Fixed frame of a wafer prealigner, bolted to a lithography tool; it carries a levelled instrument on three screws. Datum, mm: spindle axis, at the upper frame screws' height; z up; from below, y is 90° anticlockwise from x.
- Frame face: 58.5 from the axis, normal 13° anticlockwise of y. M6 at 72/116/160 along it, z 0/−26; 5 mm pins at 63/165, z −13.
- Balls (−52,−47,57.5),(37,56.5,57.5),(164,−40,4.5), 370 N each; 10 mm bushes, 12 long, start 9.5 below them. Below the bushes the screws are 7 mm hexagons, down to z −54, −54 and −64.5, turned from below.
- Tie rods, 4 mm, swinging 1.2: (89,−44),(80,46). Springs, up to 12 mm across, push up at z −32.5 with 112 and 46 N; 17 mm caps catch at z −61.
- Foot bracket at z −66: M5 (−2.9,43.5),(24.8,−36.4),(112,−18.3); 4 mm dowels (5.8,1.3),(105.4,−7.5).
- Keep free: encoder, 91 across, to z −54; housing, 92 wide, to x 60; lift, 50 wide to x 134, then 44 wide to x 158.
- Unit 6.5 kg; 60 a year; cleanroom.

Three ball points on two levels and an upright frame face lie round a space that must stay open, so the base is a cradle with legs. Cut from solid it would need a block of 244 x 153 x 114 mm, over 11 kg, and 60 a year do not repay die-casting tools. It is sand cast in A356 with 1° of draft. The underside, leg tops and mounting pad are then milled, and the part is chromated.

Walls are about 7 mm thick, and the floor is 11 mm where the foot bracket's screws hold. The pad is 9.5 mm thick for the M6 threads. With the weight taken at the spindle axis, 64 N x 58.5 mm = 3.7 N m, or 144 N across rows 26 mm apart. A gusset supports the end of the pad that reaches past the wall. The frame's two pins are fixed, 102 mm apart. An H7 hole leaves a pin 0.03 mm of play at most, and two round holes would jam on any greater error of pitch. So only the hole at 63 is round. The one at 165 is a slot along the face, 5.04 mm wide and 6 mm long: it gives its pin 0.5 mm each way and sets only the angle.

The springs stand in wells that open downward, so they can go in after the instrument is seated. A 6.5 mm hole leaves each rod 1.25 mm a side, just more than its 1.2 mm of swing.

CAD program (build123d, mm):

```python
"""Base. Z runs down here, from 12 mm above the brief's datum: the brief's z is 12 - z. X and y are the same."""

from math import atan2, degrees, radians, tan
from build123d import *

MOUNT_ANGLE = 13
UP = (0, 0, -1)
DOWN = (0, 0, 1)
PLUS_X = (1, 0, 0)
PLUS_Y = (0, 1, 0)
MINUS_Y = (0, -1, 0)


def swung(point, angle):
    """A point or rounded corner, turned about Z by an angle."""
    return (*tuple(Vector(*point[:2]).rotate(Axis.Z, angle))[:2], *point[2:])


PITCH = {2.5: 0.45, 3: 0.5, 4: 0.7, 5: 0.8, 6: 1}
DRAFT = 1
CAST_EDGE = 1.5
CAST_BLEND = 2.2
CAST_FILLET = 3
CAST_STOCK = 3
LEAN = tan(radians(DRAFT))
DOWEL_SLOT_PLAY = 0.04  # a dowel's slot is so much wider than the dowel
DOWEL_SLOT_RUN = 1  # and so much longer
DOWEL_SLOT_DEEP = 5
BALLS = [(-52, -47, -45.5), (37, 56.5, -45.5), (164, -40, 7.5)]
LEG_BELOW_BALL = 9.5
BUSH_D = 10
BUSH_SHANK = 12
SPRINGS = [(89, -44), (80, 46)]
SPRING_LONG = 30
LIFT_OFF_STOP = 73  # the base's shoulder over each spring cap
LIFT_OFF = 1.5  # more than levelling takes up, so that no cap bears on the base while the instrument is seated
SPRING_FOOT = LIFT_OFF_STOP + LIFT_OFF
SPRING_ROOF = SPRING_FOOT - SPRING_LONG
SIDE = -57.5
BASE_FRONT = -62.5
BASE_REAR = 181
BASE_WALL = 7.5
BASE_PARTING = 54
BASE_FLOOR = 67
BASE_STEP = 69.5
BASE_BOTTOM = 78
LEG_FOOT = 58
LEG_TOP = BALLS[0][2] + LEG_BELOW_BALL
SHORT_LEG_TOP = BALLS[2][2] + LEG_BELOW_BALL
WEB_TOP = 16
BASE_SILL = 28
FAR_LEG_D = 14.6
LEG_BLEND = 4
LEG_FACING_D = 60
SPANNER_ROOM_D = 12
PAD_FROM = 50  # the mounting pad and its gusset, before they are turned by MOUNT_ANGLE
PAD_TO = 173
PAD_FACE = 58.5
PAD_WALL = 56
PAD_THICK = 9.5
PAD_TOP = 0.5
PAD_BLEND = [(PAD_FROM - 5, PAD_WALL - 1), (PAD_FROM - 0.5, PAD_WALL, CAST_BLEND), (PAD_FROM + 1, PAD_FACE + 2), (PAD_FROM + 4, PAD_WALL - 3), (PAD_FROM - 5, PAD_WALL - 3)]
GUSSET = [(108, 53), (152, 1), (168, 53)]
GUSSET_TOP = 47
ROOM_SIDE = SIDE + BASE_WALL
ROOM_FRONT = BASE_FRONT + BASE_WALL
ROOM_REAR = BASE_REAR - BASE_WALL
ROOM_FAR = 47
ROOM_PAD = PAD_FACE - PAD_THICK - (BASE_FLOOR - BASE_PARTING) * LEAN
BASE_OUTLINE = [(BASE_FRONT, SIDE, 10.5), (161, SIDE, 5), (BASE_REAR, -37, 5), (BASE_REAR, 14, 12), swung((112, PAD_WALL, 6), MOUNT_ANGLE), swung((44, PAD_WALL, 9), MOUNT_ANGLE),
                (26, 57, 8), (-4.5, 55, 4), (BASE_FRONT, 15.5, 2.5)]
BASE_ROOM = [(ROOM_FRONT, -33, 3.5), (-41, -33, 9), (-41, ROOM_SIDE, 3.5), (154, ROOM_SIDE, 3.5), (154, -30, 10), (ROOM_REAR, -30, 3.5), (ROOM_REAR, 10.5, 6),
             swung((108, ROOM_PAD, 4), MOUNT_ANGLE), swung((60, ROOM_PAD, 4), MOUNT_ANGLE), (46, ROOM_FAR, 9), (ROOM_FRONT, ROOM_FAR, 4)]
NEAR_LEG_ROOM = [(-75, -52, 5), (-63.5, -52, 5), (-60.2, -38.5, 8), (-25, -38.5, 5), (-25, 30, 5), (-75, 30, 5)]
SIDE_WEB = [(-31.5, LEG_TOP - CAST_STOCK), (43.5, BASE_SILL, 6), (142, BASE_SILL, 6), (156.5, SHORT_LEG_TOP - CAST_STOCK), (BASE_REAR, SHORT_LEG_TOP - CAST_STOCK)]
REAR_WEB = [(-36, SHORT_LEG_TOP - CAST_STOCK), (-30, SHORT_LEG_TOP - CAST_STOCK), (-16, BASE_SILL, 6), (90, BASE_SILL)]
FAR_WEB = [(50, WEB_TOP), (60, WEB_TOP, 6), (76, BASE_SILL, 6), (85, BASE_SILL)]
FRONT_WEB = [(-32, WEB_TOP), (-30, WEB_TOP, 3), (14.5, BASE_FLOOR, 3), (40, BASE_FLOOR)]
FLOOR_STEP = [(-75, -2), (1, -22, 8.5), (14.5, -71), (-20, -62), (-75, -62)]
CORNER_STEP = [(-69, -30), (-31, -64.5)]
WALL_FLAT = (-42, -29, 39, 46, 1.6)
WALL_FLAT_FACE = SIDE + 1.8
LEG_FLAT = [(-62.5, -40), (-55.6, -58)]
LEG_FLAT_LONG = 16
BUSH_HOLE = BUSH_SHANK + 1
LEG_BORE = 9
WELL_BOSS_D = 24  # each spring stands in a well that opens downward
WELL_TOP = 39
WELL_D = 15
WELL_MOUTH_D = 21
ROD_HOLE = 6.5
ROD_LEAD_IN_D = 11
PAD_HOLES = [(72 + 44 * k, z) for k in range(3) for z in (12, 38)]  # M6, to the host's frame
PAD_THREAD = PAD_THICK + 2
PAD_DOWELS = [(63, 25), (165, 25)]  # an H7 hole and a slot, for the host's ISO 2338 pins
PAD_DOWEL_D = 5
FOOT_SCREWS = [(7, 43), (16, -41), (105, -43)]
FOOT_DOWELS = [(6, 0), (101, -31)]
FOOT_DOWEL_D = 4
CUT = Mode.SUBTRACT


def outline(points):
    """A face through corners (u, v) or (u, v, radius)."""
    area = sum(p[0] * q[1] - q[0] * p[1] for p, q in zip(points, [*points[1:], points[0]]))
    with BuildSketch() as sketch:
        Polygon(*[p[:2] for p in points][::1 if area > 0 else -1], align=None)
        for p in points:
            if len(p) > 2:
                fillet(sketch.vertices().sort_by_distance((*p[:2], 0))[0], p[2])
    return sketch.face()


def rectangle(u0, u1, v0, v1, r=0):
    return [(u, v, r) if r else (u, v) for u, v in ((u0, v0), (u1, v0), (u1, v1), (u0, v1))]


def prism(points, start, end, axis="Z", mode=Mode.ADD, draft=0):
    """Extrudes an outline along an axis; its corners are (x, y), (x, z) or (y, z). Draft narrows it toward the end."""
    way = Vector({"X": PLUS_X, "Y": PLUS_Y, "Z": DOWN}[axis])
    face = points if isinstance(points, Face) else outline(points)
    face = Pos(way * start) * ({"X": Plane.YZ, "Y": Plane.XZ, "Z": Plane.XY}[axis] * face)
    way *= 1 if end > start else -1
    extrude(face if face.normal_at().dot(way) > 0 else -face, abs(end - start), dir=way, taper=draft, mode=mode)


def slot(at, long, wide, angle=0):
    with BuildSketch() as sketch:
        with Locations(at):
            SlotOverall(long, wide, rotation=angle)
    return sketch.face()


def dowel_slot(dowels, d, frame_angle):
    """The seat of the second of two dowels: it points at the first, and so sets only the angle."""
    (x0, y0), (x1, y1) = (swung(p, frame_angle) for p in dowels)
    return slot((x1, y1), d + DOWEL_SLOT_RUN, d + DOWEL_SLOT_PLAY, degrees(atan2(y1 - y0, x1 - x0)))


def turned(profile, at=(0, 0, 0), along=DOWN, mode=Mode.ADD):
    """Revolves corners (radius, z) about an axis."""
    revolve(Plane(at, z_dir=along).location * (Plane.XZ * outline(profile)), Axis(at, along), mode=mode)


def disc(d, z0, z1, bore=0, at=(0, 0), mode=Mode.ADD):
    turned(rectangle(bore / 2, d / 2, z0, z1), (*at, 0), mode=mode)


def bore(at, along, d, depth):
    turned(rectangle(0, d / 2, 0, depth), at, along, CUT)


def drill(at, along, d, depth):
    turned([(0, 0), (d / 2, 0), (d / 2, depth), (0, depth + 0.3 * d)], at, along, CUT)


def tap(at, along, d, depth):
    """A blind thread, with the tap drill's hole three pitches deeper."""
    drill(at, along, d - PITCH[d], depth + 3 * PITCH[d])
    bore(at, along, d, depth)


def cast_room(points, floor, mouth, radius):
    """A cast pocket: the outline is its floor's, and it opens with draft."""
    with BuildSketch() as wide:
        add(outline(points))
        offset(amount=abs(mouth - floor) * LEAN, kind=Kind.INTERSECTION)
    with BuildPart() as room:
        prism(wide.face(), mouth, floor, draft=DRAFT)
        fillet(room.faces().sort_by(Axis.Z)[-1 if floor > mouth else 0].edges(), radius)
    return room.part


def cast_boss(at, d, floor, end):
    """A round boss that rises along Z from a floor, with draft and a fillet at its root."""
    rise = 1 if end > floor else -1
    root, r = floor - 0.05 * rise, d / 2 + abs(end - floor) * LEAN
    toe = r + CAST_BLEND + 0.1
    turned([(0, end), (d / 2, end), (r, root, CAST_BLEND), (toe, root), (toe, root - rise), (0, root - rise)], (*at, 0))


def round_edges(part, radius, *points):
    """Rounds the runs of edges that pass these points."""
    fillet([part.edges().sort_by_distance(p)[0] for p in points], radius)


def trim(rim, beyond, start, end, axis):
    """Cuts a wall back to its rim, from a height beyond it."""
    prism([(rim[0][0], beyond), *rim, (rim[-1][0], beyond)], start, end, axis, CUT)


def on_pad(x, z, out=0):
    return swung((x, PAD_FACE + out, z), MOUNT_ANGLE)


def pad_slot():
    """The seat of the second of the host's two pins: it runs along the pad's face, toward the first."""
    with BuildPart() as seat:
        prism(slot(PAD_DOWELS[1], PAD_DOWEL_D + DOWEL_SLOT_RUN, PAD_DOWEL_D + DOWEL_SLOT_PLAY), PAD_FACE, PAD_FACE - PAD_THREAD, "Y")
    return seat.part.moved(Rot(0, 0, MOUNT_ANGLE))


def base_casting():
    """As cast, with stock on the underside, the leg tops and the pad."""
    top, middle = LEG_TOP - CAST_STOCK, SPRINGS[0][0]
    with BuildPart() as part:
        for z in (top, BASE_BOTTOM + CAST_STOCK):
            prism(BASE_OUTLINE, BASE_PARTING, z, draft=DRAFT)
        add(cast_room(BASE_ROOM, BASE_FLOOR, top - 1, CAST_FILLET), mode=CUT)
        trim(SIDE_WEB, top - 1, SIDE - 1, SIDE / 2, "Y")
        trim(REAR_WEB, top - 1, FAR_WEB[-1][0] - 1, BASE_REAR + 1, "X")
        trim(FAR_WEB, top - 1, 0, 2 * PAD_FACE, "Y")
        round_edges(part, CAST_FILLET, *[(x, SIDE + BASE_WALL / 2, z) for x, z in SIDE_WEB[::3]], (BASE_REAR - BASE_WALL / 2, *REAR_WEB[1]))
        # Above the webs the far long leg stands free, and the near one keeps only the side wall
        turned([(FAR_LEG_D / 2, top), (FAR_LEG_D / 2 + (WEB_TOP - top) * LEAN, WEB_TOP, LEG_BLEND), (PAD_FACE, WEB_TOP), (PAD_FACE, top)], (*BALLS[1][:2], 0), mode=CUT)
        add(cast_room(NEAR_LEG_ROOM, WEB_TOP, top - 1, LEG_BLEND), mode=CUT)
        trim(FRONT_WEB, top - 1, BASE_FRONT - 1, BASE_FRONT / 2, "X")
        round_edges(part, CAST_EDGE, (middle, SIDE, BASE_SILL), (middle, ROOM_SIDE, BASE_SILL), (BASE_FRONT, -8, 41), (ROOM_FRONT, -8, 41), (-50, -39, top))
        # Mounting pad and its gusset
        prism([swung(p, MOUNT_ANGLE) for p in rectangle(PAD_FROM, PAD_TO, PAD_FACE - PAD_THICK, PAD_FACE + CAST_STOCK, CAST_BLEND)], BASE_PARTING, PAD_TOP, draft=DRAFT)
        prism([swung(p, MOUNT_ANGLE) for p in GUSSET], BASE_PARTING, GUSSET_TOP, draft=DRAFT)
        round_edges(part, CAST_BLEND, (127, 56, GUSSET_TOP), on_pad(140, GUSSET_TOP, -PAD_THICK), on_pad(117, (BASE_SILL + GUSSET_TOP) / 2, -PAD_THICK))
        round_edges(part, CAST_BLEND, (127, 56, BASE_PARTING))
        prism([swung(p, MOUNT_ANGLE) for p in PAD_BLEND], BASE_PARTING, WEB_TOP + CAST_EDGE, draft=DRAFT)
        # Bosses for the springs' wells
        with BuildPart():
            for p in SPRINGS:
                cast_boss(p, WELL_BOSS_D, BASE_FLOOR, WELL_TOP)
            split(bisect_by=Plane((0, SIDE + BASE_WALL / 2, 0), z_dir=PLUS_Y))
    return part.part


with BuildPart() as part:
    add(base_casting())
    prism(BASE_OUTLINE, BASE_BOTTOM, BASE_BOTTOM + CAST_STOCK, mode=CUT)
    prism(FLOOR_STEP, BASE_STEP, BASE_BOTTOM, mode=CUT)
    prism([*CORNER_STEP, (CORNER_STEP[0][0], CORNER_STEP[1][1])], LEG_FOOT, BASE_BOTTOM, mode=CUT)
    disc(SPANNER_ROOM_D, LEG_FOOT, BASE_BOTTOM, at=BALLS[0][:2], mode=CUT)
    prism([swung(p, MOUNT_ANGLE) for p in rectangle(PAD_FROM - 1, PAD_TO + 1, PAD_FACE, PAD_FACE + CAST_STOCK + 1)], PAD_TOP - 1, BASE_PARTING + 1, mode=CUT)
    for p in PAD_HOLES:
        tap(on_pad(*p), swung(MINUS_Y, MOUNT_ANGLE), 6, PAD_THREAD)
    drill(on_pad(*PAD_DOWELS[0]), swung(MINUS_Y, MOUNT_ANGLE), PAD_DOWEL_D, PAD_THREAD)
    add(pad_slot(), mode=CUT)
    # Datum flats on the side wall and the near leg
    prism(rectangle(*WALL_FLAT), SIDE - 1, WALL_FLAT_FACE, "Y", CUT)
    prism([*LEG_FLAT, (BASE_FRONT - 5, SIDE)], LEG_TOP - CAST_STOCK, LEG_TOP + LEG_FLAT_LONG, mode=CUT)
    for x, y, z in BALLS:
        mouth = (x, y, z + LEG_BELOW_BALL)
        bore(mouth, UP, LEG_FACING_D, CAST_STOCK + 1)
        bore(mouth, DOWN, LEG_BORE, BASE_BOTTOM - z)
        drill(mouth, DOWN, BUSH_D, BUSH_HOLE)
    for p in SPRINGS:
        for d, z in ((WELL_MOUTH_D, LIFT_OFF_STOP), (WELL_D, SPRING_ROOF), (ROD_HOLE, WELL_TOP)):
            disc(d, z, BASE_BOTTOM, at=p, mode=CUT)
        turned([(0, 0), (ROD_LEAD_IN_D / 2, 0), (0, ROD_LEAD_IN_D / 2)], (*p, WELL_TOP), mode=CUT)
    for p in FOOT_SCREWS:
        bore((*swung(p, MOUNT_ANGLE), BASE_BOTTOM), UP, 5, BASE_BOTTOM - BASE_FLOOR + 2)
    bore((*swung(FOOT_DOWELS[0], MOUNT_ANGLE), BASE_BOTTOM), UP, FOOT_DOWEL_D, BASE_BOTTOM - BASE_FLOOR)
    prism(dowel_slot(FOOT_DOWELS, FOOT_DOWEL_D, MOUNT_ANGLE), BASE_BOTTOM, BASE_BOTTOM - DOWEL_SLOT_DEEP, mode=CUT)

result = part.part
```
